This is the upper leg of a walking robot, between hip and knee. Depths are below the hip axis. Left and right should be the same piece.

- Two hip plates grip its sides between lips 25.1 mm apart, with M4 screws at 33 mm, 5.5 mm either side of the middle. A post of 12.5 mm radius turns above it.
- A lever, 12 wide and 16 high, passes through from front to rear at 50 mm, with an M4 screw from each side.
- A plug, 21.8 mm square, sits in the top from 16 to 58 mm and straddles the lever. The hip plates' screws pass through the tube's walls and thread into it.
- A knee unit, 21.8 mm square, slides in from below. It takes M4 screws at 254 mm and two M3 on the inner side at 127 and 149 mm.
- The knee pin, 8 × 24 mm, goes in from the side at 300 mm. An 11.4 mm wide stop and the swinging shank need an opening front and rear, up to 270 mm.
- Leads pass through 12 mm grommets at 93 and 238 mm.
- The shank begins at 321 mm.
- The lever can bring in 42 N m.
- Two a year.

The lips outside and the knee unit inside leave room for one thing: 25 mm square tube with a 1.5 mm wall, which has a 22 mm bore. In 6063 it is a stock extrusion, so I saw it to 298 mm, from 16 to 314 mm below the hip, and mill the openings.

The lever's torque enters at its window. This is 12.2 × 16.2 mm and takes half the width of the front and rear walls, which leaves a section modulus of about 636 mm³. There 42 N m makes 66 MPa, well within the alloy.

At the bottom an 11.8 mm notch runs up both walls to 270 mm, with 3.5 mm corner radii. A 12 mm hole on the knee's axis lets the pin be pressed in after the knee unit is in place.

The wire, lever and plate holes go through both sides. Only the two M3 holes are in one wall, and turning the tube about puts them on the inside of either leg.

The model, in CadQuery:

```python
"""Thigh."""

import cadquery as cq

TUBE, TUBE_R = 25, 1
WALL = 1.5
PAIR = 5.5
WIRE_HOLE = 12
GROOVE_PLAY = 0.1
CLEAR = {1.6: 1.8, 3: 3.4, 4: 4.5, 5: 5.5, 6: 6.6}  # ISO 273
THIGH_TOP, KNEE_DEPTH, THIGH_END = 16, 300, 314
PLATE_SCREW = 33
LEVER_DEPTH = 50
LEVER_W = 12
LEVER_H = 16
THIGH_HOLES, FORK_SCREW, SPINE_SCREWS = (93, 238), 254, (127, 149)
WINDOW_R = 1.6
FORK_SLOT = 11.8
NOTCH_TOP = 30
NOTCH_R = 3.5


def pocket(height, width, radius, z):
    """A rounded window right through the bar, from front to rear."""
    return cq.Workplane("XY").box(TUBE, width, height).edges("|X").fillet(radius).translate((0, 0, z))


def tube(low, high):
    return (
        cq.Workplane("XY", origin=(0, 0, low))
        .rect(TUBE, TUBE)
        .extrude(high - low)
        .edges("|Z")
        .fillet(TUBE_R)
        .faces(">Z")
        .workplane()
        .rect(TUBE - 2 * WALL, TUBE - 2 * WALL)
        .cutThruAll()
    )


def make_thigh():
    """The same tube serves both legs, turned about; its inner face is +y."""
    left = cq.Workplane("XZ", origin=(0, -TUBE / 2, 0))
    right = cq.Workplane("ZX", origin=(0, TUBE / 2, 0))
    return (
        tube(-THIGH_END, -THIGH_TOP)
        .copyWorkplane(left)
        .pushPoints([(0, -depth) for depth in (*THIGH_HOLES, KNEE_DEPTH)])
        .hole(WIRE_HOLE)
        .copyWorkplane(left)
        .pushPoints([(-PAIR, -PLATE_SCREW), (PAIR, -PLATE_SCREW), (0, -LEVER_DEPTH), (0, -FORK_SCREW)])
        .hole(CLEAR[4])
        .copyWorkplane(right)
        .pushPoints([(-depth, 0) for depth in SPINE_SCREWS])
        .hole(CLEAR[3], WALL)
        .cut(pocket(LEVER_H + 2 * GROOVE_PLAY, LEVER_W + 2 * GROOVE_PLAY, WINDOW_R, -LEVER_DEPTH))
        .cut(pocket(2 * (THIGH_END - KNEE_DEPTH + NOTCH_TOP), FORK_SLOT, NOTCH_R, -THIGH_END))
    )


result = make_thigh()
```
